A gantry's control console is closed on its inner side by this wall. The beam enters through it. y counts from the console's front wall, z from its lower edge.

- The wall closes a bent 1.5 mm steel hood with corners (y, z) at (0, 0), (0, 119) radius 1.5, (-150, 119) radius 26, (160.5, 313) radius 20, (408, 313) radius 20, (408, 271) radius 20, (360, 271) radius 1.5 and (360, 0). The joint must look seamless.
- The beam fills y 110 to 150 from z 11 to 90, and y 110 to 126 up to z 107, with a guide rod on top up to z 110. Three open slots run along it, 8.2 mm wide at the mouth, 16 mm inside and 11 mm deep: one in its front at z 44, two in its back at z 30 and 70. Two switch leads lie in the one at z 30.
- The finished console is lowered over the beam.
- Two cables leave through M16 glands at y 176 and 236, z 60.
- The truck plate behind the foot reaches up to z 10 and has M4 threads at y 18, 186 and 348, z 5.
- Sparks outside, mains voltage inside. 300 a year.

The wall is flat, so it is one laser-cut blank of 1.5 mm DC01. It matches the hood's sheet for welding, and the two are powder coated together.

Its outline follows the hood's outer face, so it covers the hood's edge and the corner weld can be ground flush.

The beam's opening runs out through the bottom edge, since the console comes down from above. It is stepped like the beam: 43 mm wide up to z 91.5, then only the front 19.5 mm up to z 111.5. A plain rectangle would leave a hole of some 25 x 21 mm above the beam's rear half. The step keeps the gap near 1.5 mm, and under 5 mm beside the rod, too narrow for fingers and most sparks. Below the beam the truck plate closes the opening.

The beam's three slots still lead through the wall. Each is 8.2 mm wide at the mouth and 11 mm deep, too tight for a finger but open to sparks. The wall can't reach into them, since it comes down from above. So once the slots' nuts and leads are in, and before the console goes on, each slot is filled with fire-resistant, neutral-curing silicone for 20 mm where it passes the wall, flush with the beam's face, and at z 30 round the leads. The kind that gives off acetic acid could corrode the contacts inside. To change a switch lead, its plug is cut out and filled anew.

Two 16.2 mm holes take the glands, and three 4.5 mm holes along the foot take the screws.

The part in build123d (millimetres):

```python
"""Console inner side."""

from collections import namedtuple
from math import atan2, copysign, degrees, radians, tan
from build123d import *

RIGHT = (1, 0, 0)
CUT = Mode.SUBTRACT
Fold = namedtuple("Fold", "plane corners t")
CLEAR = {3: 3.4, 4: 4.5, 5: 5.5, 6: 6.6, 8: 9}
ROD_D = 10
SKIN = 1.5
TRUCK_L, PLATE_T = 360, 10
SKIRT_SCREW_YS = (18, 186, 348)
BEAM_Y = 110
BEAM_W = 40
BEAM_BACK = BEAM_Y + BEAM_W
BEAM_ROD_ZS = (16, 105)
BEAM_RACK_Y = 126.5
BEAM_RACK_Z = 90
CONSOLE_H = 313
SLOPE = 32
CHIN_Z, NOSE_POINT, NOSE_R, LIP_Z, LIP_Y, LIP_R, BROW_R = 119, -150, 26, 271, 408, 20, 20
BROW_Y = NOSE_POINT + (CONSOLE_H - CHIN_Z) / tan(radians(SLOPE))
NOTCH_GAP = 1.5
SOCKET_HOLE_D = 16.2
GLANDS = [(176, 60), (236, 60)]
HOOD = Fold(Plane.YZ, [(TRUCK_L, 0, 0), (TRUCK_L, LIP_Z, SKIN), (LIP_Y, LIP_Z, LIP_R), (LIP_Y, CONSOLE_H, LIP_R), (BROW_Y, CONSOLE_H, BROW_R),
                       (NOSE_POINT, CHIN_Z, NOSE_R), (0, CHIN_Z, SKIN), (0, 0, 0)], SKIN)


def facing(at, way):
    """The place at a point, with its z along a way."""
    return Plane(at, z_dir=way).location


def block(x0, x1, y0, y1, z0, z1, mode=Mode.ADD):
    with Locations(((x0 + x1) / 2, (y0 + y1) / 2, (z0 + z1) / 2)):
        Box(abs(x1 - x0), abs(y1 - y0), abs(z1 - z0), mode=mode)


def pegs(points, way, d, length, mode=Mode.ADD):
    """Cylinders that start at the points and run along a way."""
    with Locations(*[facing(p, way) for p in points]):
        Cylinder(d / 2, length, align=(Align.CENTER, Align.CENTER, Align.MIN), mode=mode)


def slab(plane, outline, start, end, mode=Mode.ADD):
    """A flat outline laid on a plane, and extruded between two distances from it."""
    extrude(plane.offset(start) * outline, end - start, dir=plane.z_dir, mode=mode)


def bends_of(fold, inset=0):
    """Start, middle and end of each bend, and its angle, on the layer that lies an inset inside the sheet."""
    bends = []
    for before, (u, v, radius), after in zip(fold.corners, fold.corners[1:], fold.corners[2:]):
        corner = Vector(u, v)
        into, out = (corner - Vector(before[:2])).normalized(), (Vector(after[:2]) - corner).normalized()
        angle = atan2(into.cross(out).Z, into.dot(out))
        left = Vector(-into.Y, into.X)
        centre = corner - into * radius * tan(abs(angle) / 2) + left * copysign(radius, angle)
        spoke = left * (inset - copysign(radius, angle))
        bends.append((*[centre + spoke.rotate(Axis.Z, degrees(angle) * part) for part in (0, 0.5, 1)], degrees(angle)))
    return bends


def fold_line(fold, inset=0):
    """The straights and arcs of one layer of a bent sheet."""
    ends = []
    for tip, a, b in ((0, 0, 1), (-1, -2, -1)):
        run = (Vector(fold.corners[b][:2]) - Vector(fold.corners[a][:2])).normalized()
        ends.append(Vector(fold.corners[tip][:2]) + Vector(-run.Y, run.X) * inset)
    with BuildLine() as layer:
        last = ends[0]
        for start, middle, end, _ in bends_of(fold, inset):
            Line(last, start)
            ThreePointArc(start, middle, end)
            last = end
        Line(last, ends[1])
    return layer.line, ends


def side_outline(fold):
    """The flat side that closes a hood."""
    line, ends = fold_line(fold)
    with BuildSketch() as outline:
        with BuildLine():
            add(line)
            Line(*ends)
        make_face()
    return outline.sketch


with BuildPart() as side:
    slab(Plane.YZ, side_outline(HOOD), 0, SKIN)
    block(0, SKIN, BEAM_Y - NOTCH_GAP, BEAM_BACK + NOTCH_GAP, 0, BEAM_RACK_Z + NOTCH_GAP, CUT)  # close round the beam, against sparks and fingers; the beam's slots are filled with silicone here at assembly
    block(0, SKIN, BEAM_Y - NOTCH_GAP, BEAM_RACK_Y + NOTCH_GAP, 0, BEAM_ROD_ZS[1] + ROD_D / 2 + NOTCH_GAP, CUT)
    pegs([(0, y, z) for y, z in GLANDS], RIGHT, SOCKET_HOLE_D, SKIN, CUT)
    pegs([(0, y, PLATE_T / 2) for y in SKIRT_SCREW_YS], RIGHT, CLEAR[4], SKIN, CUT)

result = side.part
```
